- Stiff core of a prosthetic foot, buried in foam. 4,000 a year; keep it light.
- Datum: bolt axis = z, floor under the ball = 0, x toward the toes (mm).
- Top, z = 84: steel plate 68 x 38.6, with seven 90° ridges along x, 0.9 high, 4 apart.
- M10 bolt pulls 12 to 18 kN through a 45 mm washer, whose upper face is at z = 59.5.
- Below: a rubber heel wedge, its top falling forward at 30° through z = 45 on the axis. Two upright 6 x 25 pegs locate it, lower ends at (-34, -1, 52) and (29.5, 0, 20).
- A toe band 42 wide is glued on from below at z = 13, from x = 86 forward. Rubber ahead is squeezed against the keel as the toes bend.
- Load: 1,470 N upward at x = 117 or x = -35, two million times.
- Damp is possible.

The keel is a cantilever from the bolt: 1,470 N × 117 mm = 172 N m. Maple is light and stiff along its grain but weak across it, so the blank is sawn off the plank at an angle and the grain runs along the 30° underside. A router cuts top and sides, then the underside. Varnish slows damp, though it can't keep it out for good. The faces to be glued are left bare, since glue on varnish holds no better than the varnish does.

The washer gets a 45.5 mm counterbore up to z = 59.5, which leaves 24.5 mm of wood in the clamp round a 10.5 mm bore. The top grooves are 1 mm deep for 0.9 mm ridges, so the flanks bear and not the tips.

The slope runs through a sweep of 60 mm radius into a level land at z = 13, where the band is glued. From x = 117 the nose rises at 45° and rounds to upright, which gives the squeezed rubber a broad face. Its corners are rounded in plan and its sides upright, so no thin edge can split off. The peg holes are 1 mm deeper than the pegs need.

The model, in CadQuery:

```python
"""Keel."""

import math
import cadquery as cq

TOP = 84  # the flat top face
KEEL_LEVELS = [
    (10, [(-54, -9, 7), (-28, -27, 24), (8, -31, 28), (65, -34.5, 26.5), (110, -34, 26), (128, -19, 14)]),
    (24, [(-53, -9, 7), (-28, -26, 24), (6, -31, 28.5), (60, -29, 26), (108, -30.5, 24), (128, -15, 11)]),
    (38, [(-51, -8, 6), (-27, -25, 24), (3, -31, 29.5), (42, -24, 24), (84, -18, 19), (90, -5, 11)]),
    (53, [(-49, -7, 6), (-26, -23, 23), (1, -30, 29.5), (31, -22, 25), (61, -10, 16), (67, -2, 10)]),
    (68, [(-46, -6, 5), (-25, -20, 20), (-1, -29, 28), (24, -21, 25.5), (48, -9, 18), (54, 0, 10)]),
    (TOP, [(-41.5, -5.5, 4), (-24, -18.5, 16), (-3, -27.5, 26), (20, -19, 26), (37, -9, 19), (44, 1, 10)]),
]
KEEL_SLOPE = 30  # of the underside, and of the grain, which runs along it from heel to nose
KEEL_UNDER_BOLT = 45  # the underside's height on the bolt's axis
KEEL_LAND, KEEL_SWEEP_R = 13, 60  # the level land under the nose and the sweep into it
KEEL_NOSE_X, KEEL_NOSE_R = 117, 22  # the rounded nose rises from the band here at 45 degrees
KEEL_BORE_D, KEEL_COUNTERBORE_D = 10.5, 45.5
GROOVE_COUNT, GROOVE_PITCH, GROOVE_DEPTH = 7, 4, 1  # 90 degree vees along the top face
PEGS = [(-34, -1, 52), (29.5, 0, 20)]  # x, y, lower end
PEG_D = 6
PEG_LENGTH = 25
PEG_ROOM = 1
PYRAMID_TOP = 22.7
BOLT_LENGTH, BOLT_PROUD = 60, 2.8
WASHER_THICKNESS = 10
BOLT_Z = TOP + PYRAMID_TOP + BOLT_PROUD - BOLT_LENGTH  # under the head
SHOULDER_Z = BOLT_Z + WASHER_THICKNESS
GROOVE_YS = [(k - (GROOVE_COUNT - 1) / 2) * GROOVE_PITCH for k in range(GROOVE_COUNT)]
FAR = 150  # beyond every piece's side


def tan(degrees):
    return math.tan(math.radians(degrees))


def loop(rows, k):
    """The closed cubic spline that the rows steer, at row k: its point and its slope."""
    before, here, after = (rows[(k + i) % len(rows)] for i in (-1, 0, 1))
    return (before + here * 4 + after) * (1 / 6), (after - before) * 0.5


def section(points):
    """The closed spline that the points steer, in a long and a short edge."""
    rows = [cq.Vector(*point) for point in points]
    edges = []
    for a, b in ((-1, len(rows) - 3), (-3, -1)):
        edges.append(cq.Edge.makeSpline(
            [loop(rows, k)[0] for k in range(a, b + 1)],
            tangents=[loop(rows, k)[1] * (b - a) for k in (a, b)],
            parameters=[k / (b - a) for k in range(b - a + 1)],
            scale=False,
        ))
    return cq.Wire.assembleEdges(edges)


def level_section(z, stations):
    outer_side = [(x, outer, z) for x, outer, _ in stations]
    inner_side = [(x, inner, z) for x, _, inner in reversed(stations)]
    return outer_side + inner_side


def keel_underside(x):
    return KEEL_UNDER_BOLT - x * tan(KEEL_SLOPE)


def keel_corner():
    """Where the slope would meet the land."""
    return (KEEL_UNDER_BOLT - KEEL_LAND) / tan(KEEL_SLOPE), KEEL_LAND


def keel_profile():
    """The side view above the underside, from behind the heel to over the nose."""
    back = KEEL_LEVELS[0][1][0][0] - 5
    corner_x, _ = keel_corner()
    reach = KEEL_SWEEP_R * tan(KEEL_SLOPE / 2)  # from the corner to either end of the sweep
    sweep_x = corner_x - reach * math.cos(math.radians(KEEL_SLOPE))

    def nose(degrees):
        a, start = math.radians(degrees), math.radians(-45)
        return (KEEL_NOSE_X + KEEL_NOSE_R * (math.cos(a) - math.cos(start)),
                KEEL_LAND + KEEL_NOSE_R * (math.sin(a) - math.sin(start)))

    return (
        cq.Workplane("XZ")
        .moveTo(back, keel_underside(back))
        .lineTo(sweep_x, keel_underside(sweep_x))
        .tangentArcPoint((corner_x + reach, KEEL_LAND), relative=False)
        .lineTo(KEEL_NOSE_X, KEEL_LAND)
        .threePointArc(nose(-22.5), nose(0))
        .lineTo(nose(0)[0], FAR)
        .lineTo(back, FAR)
        .close()
    )


def keel_form():
    form = cq.Solid.makeLoft([section(level_section(*level)) for level in KEEL_LEVELS])
    return cq.Workplane(obj=form).intersect(keel_profile().extrude(FAR, both=True))


grooves = (
    cq.Workplane("YZ")
    .pushPoints([(y, TOP) for y in GROOVE_YS])
    .polygon(4, 2 * GROOVE_DEPTH)
    .extrude(FAR, both=True)
)

keel = (
    keel_form()
    .cut(grooves)
    .cut(cq.Workplane("XY").circle(KEEL_BORE_D / 2).extrude(TOP))
    .cut(cq.Workplane("XY").circle(KEEL_COUNTERBORE_D / 2).extrude(SHOULDER_Z))
)
for x, y, z in PEGS:
    keel = keel.cut(cq.Workplane("XY", origin=(x, y, z + PEG_ROOM)).circle(PEG_D / 2).extrude(PEG_LENGTH))

result = keel
```
